The outer flange clamps a cup grinding wheel to its hub. An operator removes it at each wheel change, on a bench grinder in constant dust. Datum is the hub's clamping face.

- **Wheel:** bore 32 mm, web 8 to 13 mm thick, with a 0.5 mm card on each side. The cup is 72 mm across inside at its floor.
- **Hub:** clamping face 50 mm across, recessed inside 40 mm. Its spigot, 31.85 mm across, ends at 11 mm and has a 17 mm bore. Three M4 threads lie on a 24 mm circle; the screws are M4 x 16 with 8 mm lock washers, 0.8 mm thick.
- **Hub screw:** its 8.5 mm head fills the middle of that bore up to 7 mm.

The wheel turns at 2,800 rpm either way and takes up to 3.2 N m, passed on by friction alone. No screw head should stand proud inside the cup. Make 500 a year.

One flange has to grip every web from 8 to 13 mm, so its gap to the hub's face ranges from 9 to 14 mm with the cards. The spigot is 11 mm long. A pocket of 32.5 x 3.5 mm lets the flange pass over it, down to a gap of 7.5 mm.

With the thickest web the flange stands 3 mm beyond the spigot and cannot centre on it. A 16.85 mm pilot, 5.5 mm long, therefore enters the hub's 17 mm bore, still by 2.5 mm in that case. It is hollowed to 11 mm to pass over the hub screw's head.

The face is recessed to 40 mm like the hub's, so both press on the same ring of the web. At a friction of 0.2, 3.2 N m needs 3.2 / (2 x 0.022 x 0.2) = 360 N of grip, little for three M4 screws.

At 11 mm thick, the flange sinks the screw heads flush. It is turned from C45, which keeps it in balance.

The model, in CadQuery:

```python
"""Wheel flange. Slides over the hub's spigot, and so closes from 14 to 7.5: it grips webs of 8 to 13.

Origin: middle of its own clamping face, which stands 9 to 14 from the hub's; z points away from the hub."""

import cadquery as cq

CLEAR = {3: 3.4, 4: 4.5, 5: 5.5, 6: 6.6, 8: 9, 10: 11, 12: 13, 16: 17}
EDGE = 0.8
FLANGE_D = 50
FLANGE_T = 11
FLANGE_CIRCLE = 24
FLANGE_SEAT = 6.2
WHEEL_PLAY = 0.15
FLANGE_RECESS_D = 40
FLANGE_RECESS = 1.5
FLANGE_POCKET = (32.5, 3.5)
HUB_HOLLOW = 17
FLANGE_PILOT_L, FLANGE_PILOT_HOLLOW = 5.5, (11, 6)

# Pilot that centres the flange in the hub and passes over the hub screw's head
spigot = (
    cq.Workplane("XY", origin=(0, 0, -FLANGE_PILOT_L))
    .circle((HUB_HOLLOW - WHEEL_PLAY) / 2)
    .extrude(FLANGE_POCKET[1] + FLANGE_PILOT_L)
    .faces("<Z").edges().chamfer(1)
    .faces("<Z").workplane().hole(*FLANGE_PILOT_HOLLOW)
)

# Disc with a recess that matches the hub's, and room for the hub's spigot
flange = (
    cq.Workplane("XY")
    .circle(FLANGE_D / 2)
    .extrude(FLANGE_T)
    .edges("%CIRCLE").chamfer(EDGE)
    .faces("<Z").workplane().hole(FLANGE_RECESS_D, FLANGE_RECESS)
    .faces("<Z").workplane().hole(*FLANGE_POCKET)
    .union(spigot)
)

# Counterbored holes for socket screws
flange = (
    flange.faces(">Z").workplane()
    .polarArray(FLANGE_CIRCLE / 2, 0, 360, 3)
    .cboreHole(CLEAR[4], 8.3, FLANGE_T - FLANGE_SEAT, FLANGE_T - FLANGE_POCKET[1])
)

result = flange
```
